Clear cover over the ring of lamps round a sewer camera's lens. Depths are from the camera's front face.

- It lies on a flat metal reflector at 3 mm depth and should end flush with the front.
- Recess: a circle of 29.5 mm radius, cut off flat at ±22.5 mm, with two bosses of 3.6 mm radius centred 25.5 mm either side of the lens and running out to the rim. Its corners are rounded: 6 mm where the circle meets the flats, 2.7 mm where it meets the bosses.
- A lens ring screws in through the middle, and must come out again for repair. It has a 31.7 mm collar with a 1 mm O-ring, in a groove 0.73 mm deep, and a 33.5 mm lip that bears on the front face.
- The outer edge is sealed with a pourable clear sealant.
- Knocks from stones and pipe joints; water to 5 m deep.
- Required each year: 200.

Stones rule out glass and brittle acrylic, so the cover is polycarbonate. At 200 a year it is milled from 3 mm sheet, with the protective film left on so that the faces stay clear. Three millimetres fills the recess flush. The reflector backs it, so water pressure hardly bends it.

The outline follows the recess 0.5 mm inside it all round. That gap is open at the front, and the sealant can run in and bond to both walls.

The middle seals differently, because the lens ring has to come out. The bore is 31.8 mm, which closes on the collar's O-ring: the gap from groove floor to bore is 0.78 mm, a squeeze of 22% on the 1 mm cord. A 0.4 mm chamfer at the front leads the O-ring in without cutting it. The ring's lip still has about 0.45 mm of flat face to hold the cover down by.

The part in build123d (millimetres):

```python
"""Lamp cover. Its back, on the reflector, is z = 0, and the camera's front face is z = 3. Held by the lens ring's lip. Its bore closes on that ring's O-ring, and sealant fills the open gap to the bezel."""

from build123d import *

LEFT = (1, 0, 0)
AFT = (0, 1, 0)
DOWN = (0, 0, -1)
UP = (0, 0, 1)
BOTH = (1, -1)
LEAD_IN = 0.4
POD_R = 31.5
POD_FLAT = 24.5
POD_FACE = 30
REFLECTOR_TOP = 27
BEZEL_RIM = 2
SEALANT = 0.5
COVER_BORE = 31.8
FACE_SCREWS = [(s * 25.5, 0) for s in BOTH]


def at(point, way=UP, x_dir=None):
    """A place whose z axis points that way."""
    return Location(Plane(origin=point, z_dir=way, x_dir=x_dir or (AFT if way[0] else LEFT)))


def prism(shape, plane, amount, mode=Mode.ADD, both=False):
    """Extrudes a sketch from that plane."""
    extrude(plane * shape, amount, dir=plane.z_dir, both=both, mode=mode)


def holes(points, way, d, depth):
    add([Solid.make_cylinder(d / 2, depth, Plane(at(p, way))) for p in points], mode=Mode.SUBTRACT)


def cones(points, way, large, small):
    add([Solid.make_cone(large / 2, small / 2, (large - small) / 2, Plane(at(p, way))) for p in points], mode=Mode.SUBTRACT)


def seats(points, way, d, depth):
    """Bores with a lead-in."""
    holes(points, way, d, depth)
    cones(points, way, d + 2 * LEAD_IN, d - LEAD_IN)


def lamp_room(less=0.0):
    """Inside the bezel's rim, which runs round the two screws and so keeps their holes out of the dry room."""
    inset, ear = BEZEL_RIM + less, 3.6 + less
    with BuildSketch() as sketch:
        Circle(POD_R - inset)
        Rectangle(3 * POD_R, 2 * (POD_FLAT - inset), mode=Mode.INTERSECT)
        for x, y in FACE_SCREWS:
            with Locations((2 * x, y)):
                SlotCenterToCenter(2 * abs(x), 2 * ear, mode=Mode.SUBTRACT)
        fillet([v for v in sketch.vertices() if abs(v.Y) > 2 * ear], 6 - less)
        fillet([v for v in sketch.vertices() if abs(v.X) > POD_R - inset - 1], 2.7 - less)
    return sketch.sketch


thick = POD_FACE - REFLECTOR_TOP
with BuildPart() as part:
    prism(lamp_room(SEALANT), Plane.XY, thick)
    seats([(0, 0, thick)], DOWN, COVER_BORE, thick)

result = part.part
```
